Two plates, one on each side of the thigh's bar, turn the thigh of a powered leg orthosis about the hip. This is the near one. Datum: hip axis, x along the thigh, y negative on the drive's side, distances out from the leg's middle plane, in mm.

- Joint bearing: 25 x 37 x 10, outer face at 27. This one locates the joint sideways.
- Fixed tongue: face at 10. A spacer of 28.5 diameter lies between it and the bearing.
- Bearing cover: a 37 pilot, 1 deep, and four M2.5 screws on a 46 circle, seated at 28.
- Thigh bar: face at 20, cut away to a radius of 29.5 round the hip axis, M5 threads at (57.5, -1.5) and (17, -30.5), 4 mm dowels at (58, 8) and (4.5, -34).
- Drive pin: 8 diameter at (-23, -100.5), flange screws three M2.5 on a 13 circle.
- Load: 2.15 kN at the pin and 100 N m into the bar, half of the joint's peak.

The pin sits 103 mm from the axis, so the part is a flat arm with a bearing hub, milled from 6061. The plate is 8 mm thick. A bearing 10 mm wide won't fit in that, so a boss runs inward to 10.5 mm from the middle plane, half a millimetre clear of the tongue.

The outline, the bearing seat and the pin's bore are cut from one side, so the lever arm doesn't depend on a second clamping. The seat is 0.02 mm under size and holds the outer ring by a press fit. Behind it a 29 mm bore keeps the spacer central until the axle goes in.

The dowels, not the screws, carry the torque. They are 68 mm apart: 100 / 0.068 = 1.5 kN each, about 117 MPa in shear. The pin bears on its bore with 2150 / (8 x 7.2) = 37 MPa. Inside corners of 6.5 mm suit a 12 mm cutter.

CAD program (build123d, mm):

```python
"""Hip crank near. Z = 0 is the leg's middle plane and out is -Z: the outer face lies at Z = -28."""

import math
from build123d import *

RANGE = {"Hip": (-5, 120), "Knee": (-10, 130), "Ankle": (-25, 45)}
PITCH = {2: 0.4, 2.5: 0.45, 3: 0.5, 4: 0.7, 5: 0.8, 8: 1.25}
TAP_DRILL = {2.5: 2.05, 3: 2.5, 4: 3.3, 5: 4.2, 8: 6.8}
CLEAR = {2.5: 2.9, 3: 3.4, 4: 4.5, 5: 5.5}
SINK = 2.24  # countersink of ISO 10642, in diameters
LEAD_IN = 0.3
DOWEL_D = 4
DOWEL_SLIP = DOWEL_D + 0.03
HUB_R = 29
TONGUE_W = 20
HEAD_W = 40  # between the crank plates
CRANK_T = 8
CRANK_OUT = HEAD_W / 2 + CRANK_T
BOSS_IN = TONGUE_W / 2 + 0.5  # inner face of a crank plate's boss
BOSS_BORE, BOSS_RELIEF = 29, 1  # the bore centres the spacer until the axle is in; the relief keeps the shoulder off the inner ring
SHOULDER_D = 33  # the bore of what bears on an outer ring
BEARING_D = 37
BEARING_W = 10
BEARING_SEAT = {True: BEARING_D - 0.02, False: BEARING_D + 0.02}  # the near outer ring is pressed (N7) and locates the joint; the far one slides (G6)
BEARING_FLOAT = 0.3  # room on each side of the far outer ring
BEARING_OUT = CRANK_OUT - 1
BEARING_IN = BEARING_OUT - BEARING_W
CAP_PCD = 46
CAP_TAP = 7.5
HALL_R = 22
MAGNET_W, MAGNET_T, CREEP_ZONE = 3, 2, 7  # a strip keeps the switch on until so many degrees before each stop
PIVOT_D = 8
PIVOT_PCD = 13
PIVOT_ROOT_R = 0.8  # under the flange, which holds the pin square against the jack's force; the seat's chamfer clears it
CRANK_PIN = {"Hip": (-23, -100.5), "Knee": (-72.5, -40), "Ankle": (-34, 74.5)}
TIP_R = 9.5
HEAD_FRONT, HEAD_TOP, HEAD_R, HEAD_CORNER_V = 66, 12, 20, -13.5
HIP_ARM_ROOT = (19, -33, 6.5)
HEAD_SCREWS = [(57.5, -1.5), (17, -30.5)]
HEAD_DOWELS = [(58, 8), (4.5, -34)]
CORNER_R = 6.5  # inside corners take a 12 mm cutter
CRANK_CLIP = (36, 8, 70)  # the cables' axis and heading on the far plate
HIP_NECK_ANGLE = -45
LEAD_WAY = {"Hip": (95, 0, 9), "Knee": (81, 5, 7.5), "Ankle": (81, 5, 7.5)}  # the sensor leads' radial passage: how far out they turn to the far side, its direction and its bore
SOCKET_FRONT = 63
SOCKET_H = 38
SOCKET_SCREWS = [(56, -12.5), (56, 12.5)]
SOCKET_DOWELS = [(42.5, -13), (42.5, 13)]
CLIP_D = {"thigh": 10, "shank": 8}  # they grip four cables on the thigh, and two on the shank
CLIP_LEG = 8
DOWN = (Align.CENTER, Align.CENTER, Align.MAX)
UP = (Align.CENTER, Align.CENTER, Align.MIN)


def polar(r, angle, about=(0, 0)):
    return about[0] + r * math.cos(math.radians(angle)), about[1] + r * math.sin(math.radians(angle))


def heading(p):
    return math.degrees(math.atan2(p[1], p[0]))


def circle_of(pcd, count, first, about=(0, 0)):
    return [polar(pcd / 2, first + k * 360 / count, about) for k in range(count)]


def tangent(a, b):
    """Direction of the outward normal on the line that runs anticlockwise from circle a to circle b (x, y, r)."""
    return heading((b[0] - a[0], b[1] - a[1])) - math.degrees(math.acos((a[2] - b[2]) / math.dist(a[:2], b[:2])))


def blend(point, radius):
    """Rounds the corner of the open sketch that lies at point."""
    fillet(vertices().sort_by_distance((*point, 0))[0], radius)


def corners(*points):
    """A face through corners (x, y), or (x, y, radius) where they are rounded."""
    with BuildSketch() as sketch:
        Polygon(*[p[:2] for p in points], align=None)
        for p in points:
            if len(p) > 2:
                blend(p[:2], p[2])
    return sketch.sketch


def wrap(*circles):
    """The face inside a band laid anticlockwise round circles (x, y, r)."""
    normals = [tangent(a, b) for a, b in zip(circles, circles[1:] + circles[:1])]
    with BuildSketch() as sketch:
        with BuildLine():
            for k, (a, b) in enumerate(zip(circles, circles[1:] + circles[:1])):
                CenterArc(a[:2], a[2], normals[k - 1], (normals[k] - normals[k - 1]) % 360)
                Line(polar(a[2], normals[k], a), polar(b[2], normals[k], b))
        make_face()
    return sketch.sketch


def slab(sketch, z0, z1, mode=Mode.ADD, plane=Plane.XY):
    """Extrudes a flat sketch between two heights of a plane."""
    extrude(plane.offset(z0) * sketch, amount=z1 - z0, dir=plane.z_dir, mode=mode)


def rod(d, z0, z1, at=(0, 0), mode=Mode.ADD):
    with Locations((*at, z0)):
        Cylinder(d / 2, z1 - z0, align=UP, mode=mode)


def on(points, z, side=1):
    """Places on the face at height z, on the upper (1) or lower (-1) side, each looking out of the piece."""
    return [Location((x, y, side * z), (0 if side > 0 else 180, 0, 0)) for x, y in points]


def drilled(places, d, depth, mouth=0):
    """Holes into the piece, with a 90 degree countersink or lead-in of diameter mouth."""
    with Locations(*places):
        Cylinder(d / 2, depth, align=DOWN, mode=Mode.SUBTRACT)
        if mouth:
            Cone(d / 2, mouth / 2, (mouth - d) / 2, align=DOWN, mode=Mode.SUBTRACT)


def reamed(places, d, depth):
    drilled(places, d, depth, d + 2 * LEAD_IN)


def countersunk(places, m, depth):
    drilled(places, CLEAR[m], depth, SINK * m)


def pilot_depth(m, depth):
    return depth + 2 * PITCH[m]


def tapped(places, m, depth, through=False):
    drilled(places, m, depth)
    if not through:
        drilled(places, TAP_DRILL[m], pilot_depth(m, depth))


def clip_reach(link):
    return CLIP_D[link] / 2 + CLIP_LEG


def clip_screw(clip, link):
    return polar(clip_reach(link), clip[2] - 90, clip)


def link_angle(joint, angle):
    """Direction of the moving link, seen from its block's neck."""
    return 180 - HIP_NECK_ANGLE - angle if joint == "Hip" else 180 + angle if joint == "Knee" else 180 - angle


def magnet_arc(joint):
    """On the far crank: the middle and the span of the limit switch's path between the two creep zones."""
    hand, (low, high) = 1 if joint == "Knee" else -1, RANGE[joint]
    return hand * (LEAD_WAY[joint][1] - link_angle(joint, (low + high) / 2)), high - low - 2 * CREEP_ZONE


def magnet_groove(joint):
    middle, span = magnet_arc(joint)
    with BuildSketch() as groove:
        with BuildLine(mode=Mode.PRIVATE):
            path = CenterArc((0, 0), HALL_R, middle - span / 2, span)
        SlotArc(path, MAGNET_W + 0.2)
    return groove.sketch


LINK_BELOW = {"Hip": "thigh", "Knee": "shank"}
CRANK_NEAR = {"Hip": -1, "Knee": 1, "Ankle": 1}
RING_TURN = {"Hip": heading(CRANK_PIN["Hip"]) + 45, "Knee": heading(CRANK_PIN["Knee"]) + 45, "Ankle": 45}
HEAD_CORNER = (HEAD_FRONT - HEAD_R, HEAD_CORNER_V, HEAD_R)
HEAD_NORMAL = tangent((*CRANK_PIN["Knee"], TIP_R), HEAD_CORNER)


def head_underside(u):
    """The head's lower face runs on as the knee crank's edge."""
    x, y = polar(HEAD_R, HEAD_NORMAL, HEAD_CORNER)
    return y + (u - x) * math.tan(math.radians(HEAD_NORMAL + 90))


def pivot_screws(at, first):
    return circle_of(PIVOT_PCD, 3, first, at)


def pivot_seat(at, first, z, side, thickness):
    drilled(on([at], z, side), PIVOT_D, thickness, PIVOT_D + 2 * PIVOT_ROOT_R)
    tapped(on(pivot_screws(at, first), z, side), 2.5, thickness, through=True)


def crank_outline(joint):
    hub, tip = (0, 0, HUB_R), (*CRANK_PIN[joint], TIP_R)
    with BuildSketch() as sketch:
        if joint == "Ankle":
            add(wrap(hub, tip))
            add(corners((0, -SOCKET_H / 2), (SOCKET_FRONT, -SOCKET_H / 2, 2), (SOCKET_FRONT, SOCKET_H / 2, 2), (0, SOCKET_H / 2)))
            for v in (-SOCKET_H / 2, SOCKET_H / 2):
                blend((math.sqrt(HUB_R**2 - v**2), v), CORNER_R)
        else:
            add(wrap(hub, tip, HIP_ARM_ROOT if joint == "Hip" else HEAD_CORNER))
            add(corners((0, head_underside(0)), (HEAD_FRONT, head_underside(HEAD_FRONT), HEAD_R), (HEAD_FRONT, HEAD_TOP, 5), (0, HEAD_TOP + 5)))
            blend(polar(HUB_R, 31), CORNER_R)
            if joint == "Hip":
                blend((25, head_underside(25)), CORNER_R)
    return sketch.sketch


def crank_fixings(joint):
    """Screw size, screws and dowels that hold a crank plate to its bar or socket."""
    return (4, SOCKET_SCREWS, SOCKET_DOWELS) if joint == "Ankle" else (5, HEAD_SCREWS, HEAD_DOWELS)


def seat_depth(near):
    return CRANK_OUT - BEARING_IN + (0 if near else BEARING_FLOAT)


joint = "Hip"
near = True

side = CRANK_NEAR[joint] * (1 if near else -1)
m, screws, dowels = crank_fixings(joint)
with BuildPart() as plate:
    slab(crank_outline(joint), side * HEAD_W / 2, side * CRANK_OUT)
    rod(2 * HUB_R, *sorted((side * BOSS_IN, side * HEAD_W / 2)))
    reamed(on([(0, 0)], CRANK_OUT, side), BEARING_SEAT[near], seat_depth(near))
    drilled(on([(0, 0)], CRANK_OUT, side), SHOULDER_D, seat_depth(near) + BOSS_RELIEF)
    reamed(on([(0, 0)], -BOSS_IN, -side), BOSS_BORE, CRANK_OUT - BOSS_IN)
    tapped(on(circle_of(CAP_PCD, 4, RING_TURN[joint]), CRANK_OUT, side), 2.5, CAP_TAP)
    countersunk(on(screws, CRANK_OUT, side), m, CRANK_T)
    reamed(on(dowels, CRANK_OUT, side), DOWEL_SLIP, CRANK_T)
    pivot_seat(CRANK_PIN[joint], heading(CRANK_PIN[joint]), CRANK_OUT, side, CRANK_T)
    if not near:  # the limit switch's magnet, and a cable clip
        slab(magnet_groove(joint), side * BOSS_IN, side * (BOSS_IN + MAGNET_T), Mode.SUBTRACT)
        if joint != "Ankle":
            tapped(on([clip_screw(CRANK_CLIP, LINK_BELOW[joint])], CRANK_OUT, side), 4, CRANK_T, through=True)

result = plate.part
```
